Between a hollow reducer and a robot's forearm goes one connecting piece, which also keeps the reducer's grease out of the forearm. The datum is the reducer's output face; distances run forward from it.

- Reducer output: rim 117.96 mm in diameter, twelve M8 threads on 86. Its fixed case, 165 across, ends 4 mm behind the face.
- Forearm: flange 165 across and 25 thick, whose face lies at 31 mm; bore 110 H7, 8 deep; ten 9 mm holes on 148.
- A shaft turns in the middle, ground to 35 mm up to 15 mm ahead of the face and 36 mm in diameter beyond.
- Used grease comes out of the output face at radius 36 and must be drained at the side. Two O-rings in that face seal the joint: one of 100 mm bore outside the threads, one of 8 mm round the outlet.
- Load: 2,320 N m of bending and 660 N m of torque at peak.
- The piece is swung with the arm, so mass counts. 1,500 a year.

Two bolt circles, two pilots and a seal, all on one axis: that is a turned ring. I use 6061-T6, since the piece is swung with the arm.

A recess of 118 mm, 2 mm deep, centres it on the reducer's rim and still leaves 2 mm to the fixed case. At the front a spigot of 109.96 mm, 7 mm long, enters the forearm.

Twelve M8 screws on 86 mm see 4 x 2,320 / (12 x 0.086) = 9.0 kN each at peak. Their heads are sunk, so the forearm closes over them. The ten on 148 mm see 6.3 kN and get 20 mm of engaged thread, 2.5 diameters, because aluminium is the weaker side.

A seat of 47 mm, 8 mm deep, takes a standard 35 x 47 x 7 shaft seal right behind the grease. The bore beyond is 40 mm and then widens to 60, clear of the shaft. A drilling at radius 36 meets an M8 port in the rim, which drains the grease. The outside is painted.

The part in FreeCAD (millimetres):

```python
"""Forearm adapter. z points forward, and the reducer's output face lies at z = 2.

The screws are given along the forearm's x axis, on which z = 0 lies at 258."""

import math
import FreeCAD as App
import Part
from FreeCAD import Vector

# M8
PITCH = 1.25
CLEARANCE = 9
COUNTERBORE = 14
TAP_DRILL = 6.8


def polar(radius, angle):
    return radius * math.cos(math.radians(angle)), radius * math.sin(math.radians(angle))


def circle_of(count, diameter, first=0):
    return [polar(diameter / 2, first + 360 * k / count) for k in range(count)]


SLIP = 0.04  # off the diameter of a made pilot
J4_CARRIER = 118
TUBE_SEAL_D = 47

ROOT_X = 291
ROOT_END = 316
ROOT_D = 165
ROOT_PILOT = 110
ADAPTER_X = 258
# diameter, z, chamfer
ADAPTER = [(TUBE_SEAL_D, 2, 0.5), (J4_CARRIER, 2), (J4_CARRIER, 0, 0.5), (ROOT_D, 0, 1), (ROOT_D, 33, 1), (ROOT_PILOT - SLIP, 33), (ROOT_PILOT - SLIP, 40, 1),
           (60, 40, 0.5), (60, 20), (40, 14), (40, 10), (TUBE_SEAL_D, 10)]


def turned(profile):
    corners = [Vector(p[0] / 2, 0, p[1]) for p in profile]
    points = []
    for i, p in enumerate(profile):
        corner = corners[i]
        if len(p) > 2:
            for other in (corners[i - 1], corners[(i + 1) % len(corners)]):
                points.append(corner + (other - corner) * (p[2] / corner.distanceToPoint(other)))
        else:
            points.append(corner)
    face = Part.Face(Part.makePolygon(points + points[:1]))
    return face.revolve(Vector(0, 0, 0), Vector(0, 0, 1), 360)


def drilled(diameter, floor, mouth, p=(0, 0)):
    return Part.makeCylinder(diameter / 2, mouth - floor, Vector(p[0], p[1], floor))


def tapped(floor, mouth, p=(0, 0)):
    """An M8 thread, and its tap drill that runs on below it."""
    return [drilled(8, floor, mouth, p), drilled(TAP_DRILL, floor - 2 * PITCH, mouth, p)]


cuts = []

# J4 carrier bolts, M8 x 35, with sunk heads
seat = 280 - ADAPTER_X
joint = 260 - ADAPTER_X
for p in circle_of(12, 86, 15):
    cuts.append(drilled(COUNTERBORE, seat, seat + 19, p))
    cuts.append(drilled(CLEARANCE, joint - 0.5, seat + 19, p))

# Forearm bolts, M8 x 45
seat = ROOT_END - ADAPTER_X
joint = ROOT_X - ADAPTER_X
for p in circle_of(10, 148, 90):
    cuts += tapped(seat - 45 - 1.6 * PITCH, joint, p)

# grease way from the carrier's face to the port in the side
WAY_ANGLE = 210
WAY_RADIUS = 36
OUTLET_Z = 13
cuts.append(drilled(7, 2, OUTLET_Z + 5, polar(WAY_RADIUS, WAY_ANGLE)))

outlet = App.Placement(
    Vector(*polar(ROOT_D / 2, WAY_ANGLE), OUTLET_Z),
    App.Rotation(Vector(0, 0, 1), WAY_ANGLE) * App.Rotation(Vector(0, 1, 0), 90))
port = tapped(-10, 3) + [drilled(6, WAY_RADIUS - ROOT_D / 2, 3)]
cuts += [hole.transformed(outlet.toMatrix()) for hole in port]

result = turned(ADAPTER).cut(cuts).removeSplitter()
Part.show(result)
```
